- Cover for the middle of a shuttle wheel. It keeps dust off the wheel's screw, and a fitter must get it off with a screwdriver and press it back by hand.
- Datum: the hub's outer face, plus outward.
- Hub recess: 78 mm bore, 7.5 mm deep. At its bottom lies a groove, 80.4 mm in diameter and 2.5 mm wide. Its mouth is chamfered to 79.6 mm. Six 16 mm holes, on a 54 mm circle, run through the hub's web from the back into the recess.
- The screw's head ends at -1.
- The tyre stands out to +3 around the recess.
- Room: up to +5.
- The wheel turns at up to 1,000 rpm, from -5 to 40 °C.
- 2,400 a year.

A cap that snaps in and out needs a springy edge, and 2,400 a year pays for a small mould, so it is injection-moulded ABS with no separate fastener.

A bead of 79 mm sits in the hub's groove and has to pass the 78 mm bore, which bends the skirt in by 0.5 mm. Six gaps part the skirt into short tabs, so that they bend one by one and a hand can press the cap home. At 1.25 mm thickness and about 6 mm of free length, the strain is some 3% for a flat tab and more for these curved ones, so repeated removal is to be tested. The bead slopes on both sides, so it comes out as well as it goes in.

The top is 1.5 mm thick and ends at +3.4, just proud of the tyre. That leaves about 3 mm over the screw. A notch 6 mm wide in the rim takes the screwdriver; it opens into the cap, so a little dust can still get in there, and also past each gap, where the hub's chamfer leaves a slit of about 0.7 mm. Far more can come from behind, through the hub's six 16 mm holes: they open about 1,200 mm² into the recess, and a plain cap would shield the screw from the outside only. So a collar of 32 mm under the top rings the screw. It comes down on the web between the screw's 24 mm washer and the holes, whose inner edges lie on a 38 mm circle, and it also holds off what gets in by the notch and the gaps. It ends 0.2 mm above the web, so that the skirt seats first. That leaves a slit of about 20 mm² in all, through which a little fine dust can still creep. Dust can also gather outside the collar, and is to be wiped out when the cap is off. The collar is 1 mm thick at its root, two thirds of the top's thickness, so a faint sink mark may show as a ring on the top's face. It tapers to 0.7 mm, so that it leaves the mould. The mould parts at the bead's crest and its core forms the gaps and the collar, so no slides are needed.

CAD program (FreeCAD, mm):

```python
"""Hub cap. The hub's outer face, the brief's datum, lies at z = 30, and z points outward."""

import math

import FreeCAD as App
import Part
from FreeCAD import Vector

WHEEL_W = 33
HUB_W = 30
HUB_WEB = 22.5
CAP_D = 78
CAP_T, CAP_BEAD, CAP_GROOVE, CAP_SLITS, CAP_NOTCH = 1.5, 0.5, 2.5, 6, (6, 2)  # snap bead and pry notch
Z_AXIS = Vector(0, 0, 1)


def turned(*corners):
    """A round piece from (diameter, z) corners, revolved about z."""
    points = [Vector(d / 2, 0, z) for d, z in corners]
    section = Part.Face(Part.makePolygon(points + points[:1]))
    return section.revolve(Vector(0, 0, 0), Z_AXIS, 360)


CAP_SKIRT, CAP_TOP, CAP_BEAD_TOP = CAP_D - 0.2, WHEEL_W + 0.4, HUB_WEB + 1.6
CAP_OUTSIDE = [(CAP_SKIRT, HUB_WEB), (CAP_D + 2 * CAP_BEAD - 0.1, HUB_WEB + 1), (CAP_D + 2 * CAP_BEAD, CAP_BEAD_TOP), (CAP_SKIRT, HUB_WEB + CAP_GROOVE + 0.1),
               (CAP_SKIRT - 0.3, CAP_TOP - 0.6), (CAP_SKIRT - 1.5, CAP_TOP), (0, CAP_TOP)]
CAP_INSIDE = [(0, CAP_TOP - CAP_T), (CAP_SKIRT - 2.8, CAP_TOP - CAP_T), (CAP_SKIRT - 2.4, HUB_WEB)]
# The collar stands between the screw's washer and the hub's holes, and ends just clear of the web
CAP_COLLAR = [(30, CAP_TOP - CAP_T), (32, CAP_TOP - CAP_T), (31.7, HUB_WEB + 0.2), (30.3, HUB_WEB + 0.2)]


def cap_hollow():
    """The room inside the cap."""
    hollow = turned((0, HUB_WEB), *CAP_INSIDE)
    rim = [e for e in hollow.Edges
           if isinstance(e.Curve, Part.Circle) and abs(e.CenterOfMass.z - (CAP_TOP - CAP_T)) < 1e-3]
    return hollow.makeFillet(0.6, rim)


def cap_gaps():
    """What parts the cap's skirt into springy tabs."""
    height = HUB_W - HUB_WEB
    inset = height * math.tan(math.radians(4))
    x1, x2 = CAP_D / 2 - 5, CAP_D / 2 + 5
    # A wedge narrows along y, so it is stood up along z
    gap = Part.makeWedge(x1, 0, -12, -12 + inset, x1 + inset,
                         x2, height, 12, 12 - inset, x2 - inset)
    gap.rotate(Vector(0, 0, 0), Vector(1, 0, 0), 90)
    gap.translate(Vector(0, 0, HUB_WEB))
    return [gap.rotated(Vector(0, 0, 0), Z_AXIS, i * 360 / CAP_SLITS) for i in range(CAP_SLITS)]


def notch_outline(z, inset):
    """The pry notch's outline at height z, drawn in by inset."""
    x1 = CAP_SKIRT / 2 - CAP_NOTCH[1] + inset
    x2 = CAP_SKIRT / 2 + CAP_NOTCH[1] - inset
    y = CAP_NOTCH[0] / 2 - inset
    return Part.makePolygon([Vector(x1, -y, z), Vector(x2, -y, z), Vector(x2, y, z),
                             Vector(x1, y, z), Vector(x1, -y, z)])


cap = turned((0, HUB_WEB), *CAP_OUTSIDE)
cap = cap.cut(cap_hollow())
cap = cap.fuse(turned(*CAP_COLLAR)).removeSplitter()  # keeps dust from the hub's holes off the screw
cap = cap.cut(cap_gaps())
notch_inset = (CAP_TOP - HUB_W) * math.tan(math.radians(2))
notch = Part.makeLoft([notch_outline(HUB_W, notch_inset), notch_outline(CAP_TOP, 0)], True, True)
cap = cap.cut(notch)  # takes a screwdriver's blade

result = cap.removeSplitter()
Part.show(result)
```
